This crossbar guides the back frame of a load-carrying exoskeleton as the wearer bows. Measured from its middle, two upright 18 mm tubes slide through it at 90 mm to either side, and a loose 6 mm rod slides through the centre. It swings between two 6 mm thick cheeks, whose inner faces stand 117 mm out and carry bushes for 6 mm pins, with 1 mm flanges on the inside. A panel stands 34.6 mm ahead of the swing axis. At the end of a bow the tubes push on the bar fore and aft with 1.2 kN in all; the pack's weight doesn't rest on it. It works outdoors in sand and rain, and 200 are needed a year.

Each tube pushes with 600 N, 30 mm from the middle of its cheek, so the bar bends with 18 N m between the tubes. I mill it from 7075 bar, 25 mm wide and 12 mm high. Two windows of 72 × 21 mm leave rails 2 mm thick and 23 mm apart: 18 / 0.023 = 780 N on 24 mm², or 33 MPa. That is low enough to take the metal out.

The 20 mm bores take dry bushes for the tubes and leave 2.5 mm of wall in front and behind. A 10 mm bridge between the windows holds a 7 mm hole, loose on the centre rod. The ends taper to 11 mm round blind seats, 11.5 mm deep, for the pressed pins. At 231.6 mm long, the bar leaves 0.2 mm to each bush flange.

CAD program (build123d, mm):

```python
"""Rocker, with seats for the bushes of the two tubes. Its middle is the origin, and the tubes run along z. They slide, so pinned is False."""

import math
from build123d import *

FLANGE = 1
END_PLAY = 0.2
BOND = 0.1
DOWEL_FIT = 0.02                             # seats of m6 dowels are reamed so much under
LEAD_IN = 0.5
LUG_X = 120
LUG_T = 6
TILT_PIN_D = 6
TILT_PIN_DEPTH = 11.5
BAR_W, BAR_H, BAR_TIP, BAR_WINDOW, BAR_BRIDGE = 25, 12, 11, (72, 21, 4.5), 10     # window: length, width, corner radius
BAR_END = LUG_X - LUG_T / 2 - FLANGE - END_PLAY
KEEPER_D = 6
KEEPER_PLAY = 1
ROD_BUSH_D = 20
SMALL_PIN_D = 6
LOAD_LEVER_X = 90


def both_sides(half):
    """A whole outline from the corners of its half at +x."""
    return half + [(-x, *rest) for x, *rest in reversed(half)]


def outline(corners):
    """A face from corners (x, y, radius)."""
    edges, ends = [], []
    for k, (x, y, r) in enumerate(corners):
        p = Vector(x, y)
        a, b = ((Vector(*corners[(k + i) % len(corners)][:2]) - p).normalized() for i in (-1, 1))
        half = math.radians(a.get_angle(b)) / 2
        ends.append((p + a * (r / math.tan(half)), p + b * (r / math.tan(half))))
        if r:
            edges.append(Edge.make_three_point_arc(ends[-1][0], p + (a + b).normalized() * (r / math.sin(half) - r), ends[-1][1]))
    edges += [Edge.make_line(p[1], q[0]) for p, q in zip(ends, ends[1:] + ends[:1])]
    face = Face(Wire(edges))
    return face if face.normal_at().Z > 0 else -face


def bore(d, start, way, depth):
    """Cuts a round hole into the part that is being built."""
    add(Solid.make_cylinder(d / 2, depth, Plane(start, z_dir=way)), mode=Mode.SUBTRACT)


def lead_in(d, mouth, way, size=LEAD_IN):
    add(Solid.make_cone(d / 2 + size, d / 2, size, Plane(mouth, z_dir=way)), mode=Mode.SUBTRACT)


def blind(d, mouth, way, depth, pilot, drilled):
    """A hole of d to depth, whose pilot drill goes on to its point."""
    bore(d, mouth, way, depth)
    bore(pilot, mouth, way, drilled)
    add(Solid.make_cone(pilot / 2, 0, 0.3 * pilot, Plane(Vector(mouth) + Vector(way) * drilled, z_dir=way)), mode=Mode.SUBTRACT)


BAR_SOCKETS = both_sides([(LOAD_LEVER_X, 0)])


def bar_plan():
    end = [(LOAD_LEVER_X + 7, -BAR_W / 2, 8), (LOAD_LEVER_X + 15, -BAR_TIP / 2 - 1, 12), (BAR_END, -BAR_TIP / 2, 1)]
    with BuildSketch() as plan:
        add(outline(both_sides([*end, *((x, -y, r) for x, y, r in reversed(end))])))
        with GridLocations(BAR_WINDOW[0] + BAR_BRIDGE, 0, 2, 1):
            RectangleRounded(*BAR_WINDOW, mode=Mode.SUBTRACT)
    return plan.face()


def keeper_hole(pinned):
    return KEEPER_D + (BOND if pinned else KEEPER_PLAY)


d = ROD_BUSH_D
pinned = False

with BuildPart() as part:
    extrude(bar_plan(), amount=BAR_H / 2, both=True)
    for size, x in ((keeper_hole(pinned), 0), *((d, x) for x, _ in BAR_SOCKETS)):
        bore(size, (x, 0, -BAR_H / 2), (0, 0, 1), BAR_H)
        lead_in(size, (x, 0, -BAR_H / 2), (0, 0, 1))
        lead_in(size, (x, 0, BAR_H / 2), (0, 0, -1))
    for s, (x, _) in zip((1, -1), BAR_SOCKETS):
        blind(TILT_PIN_D - DOWEL_FIT, (s * BAR_END, 0, 0), (-s, 0, 0), TILT_PIN_DEPTH, TILT_PIN_D - 0.2, TILT_PIN_DEPTH + 0.5)
        if pinned:
            bore(SMALL_PIN_D + 0.1, (x, -BAR_W / 2, 0), (0, 1, 0), BAR_W)

result = part.part
```
